Tennis balls, 67 mm across and 58 g, drop through a hole in a steel deck and must pass into a flexible hose. This part joins the two. Use the hole's centre at the deck's underside as datum, z up.

- The deck hole is 73 mm. M4 nuts sit in the deck at x ±52, y 0, open from below.
- The hose has a 79 mm bore. It pushes 18 mm over this part from below and is held by a 12 mm wide clip.
- A gearmotor, 40 mm wide, hangs from the deck; its near face is at y −48.

The hose pulls lightly sideways as the thrower aims. A ball passes every 1.25 s at most, and none may catch on an edge. Wet balls are possible. 6,000 pieces a year.

A ball must meet no step on its way down, so the bore starts at the deck hole's 73 mm and widens to 73.6 mm at the bottom. That taper is also the moulding draft. The outside tapers the other way, from 79.3 mm under the flange to 78.7 mm at the mouth. The hose therefore starts easily and tightens as it goes on.

The pipe ends 26 mm below the deck. With a 3 mm flange, 23 mm is left for the 18 mm of hose and its clip. The wall is about 2.5 to 3 mm, stiff enough for the clip to squeeze against.

The flange is 85 mm across, which passes the gearmotor by 5.5 mm. Only two ears reach out to the screws, with 4.5 mm holes.

Loads are small, so ABS is enough. All shapes draw in one direction, and the mould needs no slides.

The model, in build123d:

```python
"""Spout."""

from build123d import *

WALL = 3
BALL_WAY = 73
SPOUT_EAR, SPOUT_L, SPOUT_FLANGE = 52, 26, 85


def cone(x, y, z0, z1, d0, d1):
    return Solid.make_cone(d0 / 2, d1 / 2, z1 - z0, Plane((x, y, z0)))


HOSE_D = BALL_WAY + 2 * WALL

with BuildPart() as spout:
    with BuildSketch():
        Circle(SPOUT_FLANGE / 2)
        SlotCenterToCenter(2 * SPOUT_EAR, 16)
        with Locations((SPOUT_EAR, 0), (-SPOUT_EAR, 0)):
            Circle(2.25, mode=Mode.SUBTRACT)
    extrude(amount=-WALL)
    add(cone(0, 0, -SPOUT_L, -WALL, HOSE_D - 0.3, HOSE_D + 0.3))
    add(cone(0, 0, -SPOUT_L - 1, 1, BALL_WAY + 0.6, BALL_WAY), mode=Mode.SUBTRACT)

result = spout.part
```
